Inside each axle tube of a rover, this part holds the gearmotor and passes its reaction torque of up to 24 Nm to the tube. From the gearhead's face as datum: a pilot 22 mm across and 3 mm high, four M3 threads on a 30 mm circle at 45 degrees, and a coupling hub 30 mm across that turns from 9 mm onward. The tube's bore is 44 mm up to a shoulder 8 mm from the datum, where it narrows to 38 mm; its two radial M3 screws lie 4 mm from the datum, at 0 and 180 degrees on one axle and at 90 and 270 on the other. A 2 mm encoder lead must pass at 67.5 degrees, and a plastic guide's tongue, 3.2 mm wide and 16.7 to 18.7 mm from the axis, needs a seat opposite. The place is dry, and eight are made a year.

A disc 8 mm thick fills the room between gearhead and turning hub, with 1 mm to spare. I turn it from 6061-T6 to 43.96 mm for a sliding fit in the tube, with a 22 mm bore on the gearhead's pilot, then mill and drill the rest.

The four gearhead screws each carry 24 / (4 × 0.015) = 400 N. Their heads sit in counterbores 3.2 mm deep, because the hub sweeps over them.

Two radial screws take the torque to the tube: 24 / (2 × 0.022) = 545 N each, about 110 MPa in an M3. I tap four radial holes, so one flange serves both axles.

Two open notches, 4 mm wide, lie midway between axial and radial screws. One lets the motor slide in along the lead; the other seats the tongue. At least 1.8 mm of metal stays between notch and counterbore.

The model, in FreeCAD:

```python
"""Motor flange. z runs along the axle towards the wheel; the gearhead's face, the datum, lies at z = GEAR_FACE."""

import math
import FreeCAD as App
import Part
from FreeCAD import Vector

PITCH = {2: 0.4, 2.5: 0.45, 3: 0.5, 4: 0.7, 5: 0.8, 6: 1}
CLEAR = {2: 2.4, 2.5: 2.9, 3: 3.4, 4: 4.5, 5: 5.5, 6: 6.6}
LEAD_IN, SLIP = 0.5, 0.04  # chamfer of bores and spigots; play of a spigot, off the shaft
MOTOR_BORE = 44
GEAR_FACE = 121
GEAR_PILOT_D = 22
GEAR_PCD = 30
MOTOR_FLANGE_T, NOTCH_W, NOTCH_R, NOTCH_ANGLE = 8, 4, 17.5, 67.5
RADIAL = (0, 90, 180, 270)


def polar(r, angle):
    return r * math.cos(math.radians(angle)), r * math.sin(math.radians(angle))


def section(*points):
    """Half a turned section, from points (diameter, z)."""
    corners = [Vector(d / 2, 0, z) for d, z in points]
    return Part.Face(Part.makePolygon(corners + corners[:1]))


def tapped(d, depth, point, way):
    """A blind tapped hole from point along the unit vector way, drilled three pitches deeper."""
    core, bottom = d - PITCH[d], depth + 3 * PITCH[d]
    thread = Part.makeCylinder(d / 2, depth, point, way)
    drill = Part.makeCylinder(core / 2, bottom, point, way)
    tip = Part.makeCone(core / 2, 0, core / 2 * math.tan(math.radians(20)), point + way * bottom, way)
    return thread.multiFuse([drill, tip]).removeSplitter()


FLANGE_SEAT = GEAR_FACE + MOTOR_FLANGE_T
MOTOR_FLANGE_SECTION = [(GEAR_PILOT_D + 1, GEAR_FACE), (MOTOR_BORE - SLIP, GEAR_FACE), (MOTOR_BORE - SLIP, FLANGE_SEAT - 1), (MOTOR_BORE - 2, FLANGE_SEAT), (GEAR_PILOT_D, FLANGE_SEAT),
                        (GEAR_PILOT_D, GEAR_FACE + LEAD_IN)]
GEAR_SCREWS, GEAR_SCREW_SEAT = [polar(GEAR_PCD / 2, a + 45) for a in RADIAL], 3.2

flange = section(*MOTOR_FLANGE_SECTION).revolve(Vector(0, 0, 0), Vector(0, 0, 1), 360)

for x, y in GEAR_SCREWS:
    flange = flange.cut(Part.makeCylinder(CLEAR[3] / 2, MOTOR_FLANGE_T, Vector(x, y, GEAR_FACE)))
    flange = flange.cut(Part.makeCylinder(3, GEAR_SCREW_SEAT, Vector(x, y, FLANGE_SEAT - GEAR_SCREW_SEAT)))

for a in RADIAL:
    point = Vector(*polar(MOTOR_BORE / 2, a), GEAR_FACE + MOTOR_FLANGE_T / 2)
    flange = flange.cut(tapped(3, 6, point, Vector(*polar(-1, a), 0)))

notch = Part.makeBox(2 * NOTCH_W, NOTCH_W, MOTOR_FLANGE_T, Vector(NOTCH_R, -NOTCH_W / 2, GEAR_FACE))
notch = notch.fuse(Part.makeCylinder(NOTCH_W / 2, MOTOR_FLANGE_T, Vector(NOTCH_R, 0, GEAR_FACE))).removeSplitter()
for a in (NOTCH_ANGLE, NOTCH_ANGLE + 180):
    flange = flange.cut(notch.rotated(Vector(0, 0, 0), Vector(0, 0, 1), a))

result = flange.removeSplitter()
Part.show(result)
```
